In an air gripper this piston, with its rod, moves 3.55 mm in a 20 mm bore, pulling with 142 N and pushing with 188 N on a 2.96 mm cross pin at the rod's front. The pin carries two rollers, 5.1 mm long together, and two finger arms 9 mm wide that reach in from both sides and tilt up to 15°. Behind the pin axis, a second piston with a 10 mm bore slides on the rod, its rear face 29.4 mm back at the open stop, where a 1.5 mm rubber bumper parts the two. Room is also needed for a 20 × 14 × 2.25 mm piston seal and a slit rubber magnet ring, 19 × 13 × 3 mm, and 6,000 are needed a year.

Everything but the fork and the pin hole is round, so it is turned in one piece from 6061-T6 bar. Hard anodising and a polished rod give the sliding surfaces.

The rod is 9.9 mm, to run in the other piston. Its fork is 5.3 mm wide for 5.1 mm of rollers. It is 9.3 mm deep because a 9 mm arm tilted by 15° reaches 6.0 mm behind the pin at the rod's edge; the floor lies 6.5 mm behind it. The thinner cheek bears on 2.0 mm of pin, so 94 N gives 16 MPa.

The bumper stretches into a 9 mm neck, against a flange whose face is 30.9 mm behind the pin. The flange is only 18.5 mm across, and the slit magnet opens over it. The seal sits behind the magnet between two 19.92 mm lands. The rear face has an 8 mm hollow.

The part in FreeCAD (millimetres):

```python
"""Piston A. z runs from the forked end of the rod to the rear; the centre pin lies along x."""

import math
import FreeCAD as App
import Part
from FreeCAD import Vector

HOLE_CHAMFER = 0.3  # lead-in of holes, slots and pins
DRILL_POINT = 140
BORE = 20
CENTRE_PIN_HOLE = 3
PISTON_GROOVE = (14, 2.5)
ROD_D, ROD_NOSE, ROD_CHAMFER = 9.9, 2.8, 0.4  # the nose stands ahead of the centre pin
FORK_W = 5.3
ROD_L, FORK_L = 33.7, 9.3
PISTON_D, LAND, LAND_CHAMFER = 19.92, 1, 0.3  # 0.07 of play when anodised
MAGNET_BORE = 13
MAGNET_GROOVE_W = 3.15
FLANGE_D, FLANGE_L, HOLLOW_D, HOLLOW_L = 18.5, 1.5, 8, 7
BUMPER_BORE = 9
BUMPER_T = 1.5


def slope(angle):
    return math.tan(math.radians(angle))


MAGNET_AT = ROD_L + FLANGE_L
SEAL_A_AT = MAGNET_AT + MAGNET_GROOVE_W + LAND
PISTON_A_L = SEAL_A_AT + PISTON_GROOVE[1] + LAND


def section(points, y=0):
    """A closed section (x, z), square to y."""
    corners = [Vector(x, y, z) for x, z in points]
    return Part.Face(Part.makePolygon(corners + corners[:1]))


def turned(points):
    """A closed half section (r, z), revolved about z."""
    return section(points).revolve(Vector(0, 0, 0), Vector(0, 0, 1), 360)


def hole_tool(*steps):
    """What a stepped hole takes away below z = 0. Steps are (diameter, depth, drilled); a drilled one ends in the drill's point."""
    radii = [d / 2 for d, _, _ in steps] + [0]
    points = [(0, 0), (radii[0] + HOLE_CHAMFER, 0), (radii[0], -HOLE_CHAMFER)]
    for (_, depth, drilled), r, next_r in zip(steps, radii, radii[1:]):
        points += [(r, -depth), (next_r, -depth - drilled * (r - next_r) / slope(DRILL_POINT / 2))]
    return turned(points)


def slot_tool(width, depth, length):
    """A slot along y that runs in along z from a face at z = 0, with a lead-in on both cheeks."""
    cheek = [(width / 2 + HOLE_CHAMFER, 0), (width / 2, HOLE_CHAMFER), (width / 2, depth)]
    points = cheek + [(-x, z) for x, z in cheek[::-1]]
    return section(points, -length / 2).extrude(Vector(0, length, 0))


def groove(floor, width, at, outer=BORE):
    """What a groove round a turned piece takes away."""
    return turned([(floor / 2, at), (outer / 2, at), (outer / 2, at + width), (floor / 2, at + width)])


rod, r, flange, edge = ROD_D / 2, PISTON_D / 2, FLANGE_D / 2, LAND_CHAMFER
land = MAGNET_AT + MAGNET_GROOVE_W
hollow = hole_tool((HOLLOW_D, HOLLOW_L, True))

piston = turned([(0, 0), (rod - ROD_CHAMFER, 0), (rod, ROD_CHAMFER), (rod, ROD_L), (flange - edge, ROD_L), (flange, ROD_L + edge), (flange, land),
                 (r, land), (r, PISTON_A_L - edge), (r - edge, PISTON_A_L), (0, PISTON_A_L)])
piston = piston.cut(groove(BUMPER_BORE, BUMPER_T, ROD_L - BUMPER_T))
piston = piston.cut(groove(*PISTON_GROOVE, SEAL_A_AT))
piston = piston.cut(groove(MAGNET_BORE, MAGNET_GROOVE_W, MAGNET_AT))
piston = piston.cut(hollow.translated(Vector(0, 0, PISTON_A_L)))

# the centre pin's hole, countersunk at 90 degrees on the -x side
over = 1  # the tools start and end clear of the rod
pin_start = Vector(-rod - over, 0, ROD_NOSE)
sink = CENTRE_PIN_HOLE / 2 + HOLE_CHAMFER + over
piston = piston.cut(Part.makeCylinder(CENTRE_PIN_HOLE / 2, ROD_D + 2 * over, pin_start, Vector(1, 0, 0)))
piston = piston.cut(Part.makeCone(sink, 0, sink, pin_start, Vector(1, 0, 0)))

piston = piston.cut(slot_tool(FORK_W, FORK_L, 2 * ROD_D))

result = piston.removeSplitter()
Part.show(result)
```
